Under each wheel module's fixed head, a steering shaft comes out and turns without end. We need the part that closes this opening, holds the lower bearing in and carries the shaft seal.

Datum: the head's flat underside and the steering axis.
- The head's bore is 68 mm. The bearing's outer ring, 68 mm outside and 59 mm inside its face, starts 2 mm up the bore.
- The shaft is 45 mm across here. The seal is a standard 45 × 62 × 7 lip seal.
- A 57 mm collar on the shaft begins 22 mm below the underside.
- Toward the robot's middle, a floor plate ends 77 mm from the axis.
- Two M4 screws of the head itself go in from below after this part. Their 8 mm counterbores lie 42 mm outward and 42 mm to either side of the axis, and must stay free.

Wheel load pushes the bearing up, away from this part. Only when the robot is lifted does the module hang on it, at most 170 N. Floor dust and splashes reach it from below. Four modules a robot, 80 a year.

Sealing and clamping both need to be true to the steering axis, so one piece does both. It is milled from 6061 from both sides and anodised.

A spigot of 67.96 mm enters the head's 68 mm bore and centres the seal on the shaft. It stands 2 mm high, just enough to meet the bearing's outer ring. The bore through it is 58 mm, so it presses on that ring alone and clears the shaft by 6.5 mm all round.

The plate is 10 mm thick. The seal's 62 mm seat goes 7 mm deep from below, which leaves a 5 mm collar behind it, spigot included, as its stop.

Four countersunk M5 screws on an 82 mm circle hold it. Their heads lie flush, and 3.9 mm of metal remains between them and the lead-in of the seal's seat. 170 N is little for them. The outline reaches 75 mm inward, 2 mm short of the floor plate, and is rounded at the outer corners, by 33 mm, which clears the counterbores of the head's own screws by 1.2 mm.

The model, in build123d:

```python
"""Neck plate. Z is the steering axis, with heights above the floor: the head's underside lies at z = 212. x points away from the robot's middle."""

import math
from functools import cache
from build123d import *

UP = (0, 0, 1)
DOWN = (0, 0, -1)
RIGHT = (1, 0, 0)
LEAD_IN = 0.5
SLIDE = 0.04
CLEARANCE = {3: 3.4, 4: 4.5, 5: 5.5, 6: 6.6, 8: 9}
SUNK_HEAD = 2.24  # ISO 10642, times the thread
BEARINGS = {"6002": (15, 32, 9), "6004": (20, 42, 12), "6005": (25, 47, 12), "6008": (40, 68, 15), "6202": (15, 35, 11),
            "6700": (10, 15, 4), "6702": (15, 21, 4), "6803": (17, 26, 5), "6805": (25, 37, 7), "6905": (25, 42, 9), "6908": (40, 62, 12)}
NECK_PLATE_Z = 202
NECK_D = 45
NECK_PLATE = (48, -75)
HEAD_Z = 212
HEAD_HALF = 60
HEAD_IN = -100
HEAD_R = 45
LOWER_BEARING_Z = 214
NECK_BORE = 58
NECK_SEAL = (NECK_D, 62, 7)


def at(x, y, z, way=UP, across=None):
    """A place whose z axis points along way: out of the metal for a hole, toward the head for a screw."""
    return Location(Plane((x, y, z), x_dir=across or (UP if abs(way[0]) > 0.9 else RIGHT), z_dir=way))


def bolt_circle(pcd, count, z, first=0, way=UP):
    return [Rot(0, 0, first + 360 * k / count) * at(pcd / 2, 0, z, way) for k in range(count)]


NECK_PLATE_SCREWS = bolt_circle(82, 4, NECK_PLATE_Z, 45, DOWN)


def half_section(points, lead_in=LEAD_IN):
    """A face in XZ through (r, z) points. Square outer corners get a lead-in; a third number gives a corner its own."""
    corners = [Vector(p[0], 0, p[1]) for p in points]
    turn = math.copysign(1, sum(a.cross(b).Y for a, b in zip(corners, corners[1:] + corners[:1])))
    outline = []
    for k, corner in enumerate(corners):
        back, on = corners[k - 1] - corner, corners[(k + 1) % len(corners)] - corner
        size = min(points[k][2] if len(points[k]) > 2 else lead_in, back.length / 3, on.length / 3)
        square = abs(back.dot(on)) < 1e-6 and on.cross(back).Y * turn > 0
        outline += [corner + back.normalized() * size, corner + on.normalized() * size] if square and size and corner.X else [corner]
    return Face(Wire.make_polygon(outline))


def stepped(*steps):
    """(r, z) points from (diameter, from, to) steps."""
    return [point for d, z0, z1 in steps for point in ((d / 2, z0), (d / 2, z1))]


def cut(places, wall):
    """Takes out, at each place, what a tool with this wall of (r, z) points leaves."""
    points = [(0, wall[0][1]), *wall] + [(0, wall[-1][1])] * bool(wall[-1][0])
    tool = Solid.revolve(half_section(points, 0), 360, Axis.Z)
    add([place * tool for place in places], mode=Mode.SUBTRACT)


def drilled(places, d, depth):
    cut(places, stepped((d, 0, -depth)))


def countersunk(places, m, depth, proud=0):
    """For an ISO 10642 head, flush with the place; proud is how far a curved face stands over it."""
    head, r = SUNK_HEAD * m / 2, CLEARANCE[m] / 2
    cut(places, [(head + proud, proud), (r, r - head), (r, -depth)])


def bored(place, *steps):
    """A bore of (diameter, depth) steps, with a lead-in at the mouth of each."""
    wall, top = [], 0
    for d, depth in steps:
        wall += [(d / 2 + LEAD_IN, -top), (d / 2, -top - LEAD_IN), (d / 2, -depth)]
        top = depth
    cut([place], wall)


def half(size):
    return -size, size


def patch(x, y, radius=0, mode=Mode.ADD):
    """A rectangle between pairs of coordinates, in a sketch."""
    with Locations((sum(x) / 2, sum(y) / 2)):
        if radius:
            RectangleRounded(abs(x[1] - x[0]), abs(y[1] - y[0]), radius, mode=mode)
        else:
            Rectangle(abs(x[1] - x[0]), abs(y[1] - y[0]), mode=mode)


def head_outline(z, reach=HEAD_HALF, inner=HEAD_IN, inset=0):
    """Square toward the platform's middle, and round at both outer corners."""
    with BuildSketch(Plane.XY.offset(z)) as sketch:
        patch((inner, reach - inset), half(reach - inset))
        fillet(sketch.vertices().group_by(Axis.X)[-1], HEAD_R - HEAD_HALF + reach - inset)
    return sketch.sketch


@cache
def make_neck_plate():
    with BuildPart() as part:
        extrude(head_outline(NECK_PLATE_Z, *NECK_PLATE), HEAD_Z - NECK_PLATE_Z, dir=UP)
        revolve(half_section([(0, HEAD_Z), *stepped((BEARINGS["6008"][1] - SLIDE, HEAD_Z, LOWER_BEARING_Z)), (0, LOWER_BEARING_Z)], 0), Axis.Z)
        bored(at(0, 0, NECK_PLATE_Z, DOWN), NECK_SEAL[1:])
        drilled([at(0, 0, NECK_PLATE_Z, DOWN)], NECK_BORE, LOWER_BEARING_Z - NECK_PLATE_Z)
        countersunk(NECK_PLATE_SCREWS, 5, HEAD_Z - NECK_PLATE_Z)
    return part.part


result = make_neck_plate()
```
